A push mower's height is set by turning cranked axles. This piece is the crank: it joins the axle's rod to the stub on which a wheel turns. The datum is the rod's centre, with y toward the stub and x square to it.

- Rod: 12 mm, at (0, 0). Stub's spigot: 10 mm, at (0, 55). Both are parallel.
- On the right-hand arms a height lever is held by two M6 screws at (11.2, 18.8) and (21.6, 4.1).
- At the lowest cut the arm's flank rests on a fixed round stop, 13.3 mm in diameter, centred at (20.9, 46).
- Its inner face slides on two bosses, 15 mm from the rod's axis.
- Load: 240 N at the wheel, 45 mm outboard of the arm; the lever holds up to 26 N m.
- The left and right ends of an axle are mirror images.
- Wet grass and kerbs.
- 400,000 a year, four to a mower.

The wheel's overhang loads the arm hardest: 240 N × 45 mm = 10.8 N m, which tries to bend it out of its plane. A section of 28 × 4 mm keeps that to 145 MPa, against 355 MPa for S355. At 3 mm it would be 257 MPa, with little left for a kerb.

The arm is a flat plate with every hole right through, so one part turned over serves both sides, and the left-hand ones simply leave the lever's holes empty. It is blanked and pierced in one stroke, then welded to rod and stub and zinc plated with them.

Holes of 12.1 and 10.1 mm locate rod and stub for welding. The plate widens to 33 mm on one side of the rod, to give the lever's 6.6 mm holes metal all round. Above that, the flank runs straight at x = 14 and meets the stop squarely. The far end is rounded to follow the stub.

CAD program (CadQuery, mm):

```python
"""Axle arm."""

import cadquery as cq

M6_CLEAR = 6.6
ROD_D = 12
SPIGOT_D = 10
ARM_L = 55
ARM_T = 4
ARM_LEAN = 35
ARM = [(-14, -14, 13), (33, -14, 13), (33, 10, 10), (14, 34, 10), (14, ARM_L + 14, 13), (-14, ARM_L + 14, 13)]
LEVER_LEAN = 20
LEVER_BOLTS = [(-9, 20), (9, 20)]

part = cq.Workplane("XY").polyline([c[:2] for c in ARM]).close().extrude(ARM_T)
for x, y, radius in ARM:
    part = part.edges("|Z").edges(cq.selectors.NearestToPointSelector((x, y, ARM_T / 2))).fillet(radius)

part = part.faces(">Z").workplane(origin=(0, 0, 0)).hole(ROD_D + 0.1)
part = part.faces(">Z").workplane(origin=(0, ARM_L, 0)).hole(SPIGOT_D + 0.1)
part = (
    part.faces(">Z")
    .workplane(origin=(0, 0, 0))
    .transformed(rotate=(0, 0, -ARM_LEAN - LEVER_LEAN))
    .pushPoints(LEVER_BOLTS)
    .hole(M6_CLEAR)
)

result = part
```
